Each of a crusher's three aprons swings on a fixed axle that runs through both side walls. This part supports the axle's end outside the wall and takes the cover that keeps the axle in.

Datum: the axle's centre and the wall's outer face. The wall is 20 mm thick and has a 35 mm boss on its inside, both bored 80. The axle is 79.7 mm in diameter and must come out sideways for service. Its length will be set to end 0.2 mm short of each cover. The cover is 160 mm square and 12 mm thick, with four M16 x 35 bolts on a 116 mm square.

In the worst case tramp iron loads an axle with 98 kN forward and 77 kN down, √(98² + 77²) = 125 kN, half of it at each wall. The machine works outdoors in dust. We need 600 a year.

About 62 kN reaches each end of the axle, and the axle must still slide out through this part. So it is a plain block with a through bore, plasma-cut from S355 plate and welded to the wall.

It is 160 mm square, to match the cover, and 45 mm deep. With the wall and the boss that makes a seat 100 mm long: 62,000 / (80 x 100) = 8 MPa, against 14 MPa on wall and boss alone.

The 80 mm bore is finished together with the wall's after welding, as a block bored beforehand could pull out of line and jam the axle. The outer face is cut in the same set-up, because it sets the axle's end play.

Four M16 threads go right through on the 116 mm square. The bolts use 35 - 12 = 23 mm of them, and 22 mm remains from each hole's centre to the edge.

The model, in FreeCAD:

```python
"""Axle block."""

import FreeCAD as App
import Part
from FreeCAD import Vector

COVER_SIDE = 160
COVER_BLOCK = 45
COVER_PITCH = 116
AXLE_D = 80
CORNER_RADIUS = 4

COVER_BOLTS = [(u * COVER_PITCH / 2, v * COVER_PITCH / 2) for u in (-1, 1) for v in (-1, 1)]


def drilled(places, d):
    return [(*p, d) for p in places]


thickness = COVER_BLOCK
holes = [*drilled(COVER_BOLTS, 16), (0, 0, AXLE_D)]

block = Part.makeBox(
    COVER_SIDE, COVER_SIDE, thickness, Vector(-COVER_SIDE / 2, -COVER_SIDE / 2, 0)
)
upright = [e for e in block.Edges if e.BoundBox.ZLength > thickness / 2]
block = block.makeFillet(CORNER_RADIUS, upright)

result = block.cut([Part.makeCylinder(d / 2, thickness, Vector(u, v, 0)) for u, v, d in holes])
Part.show(result)
```
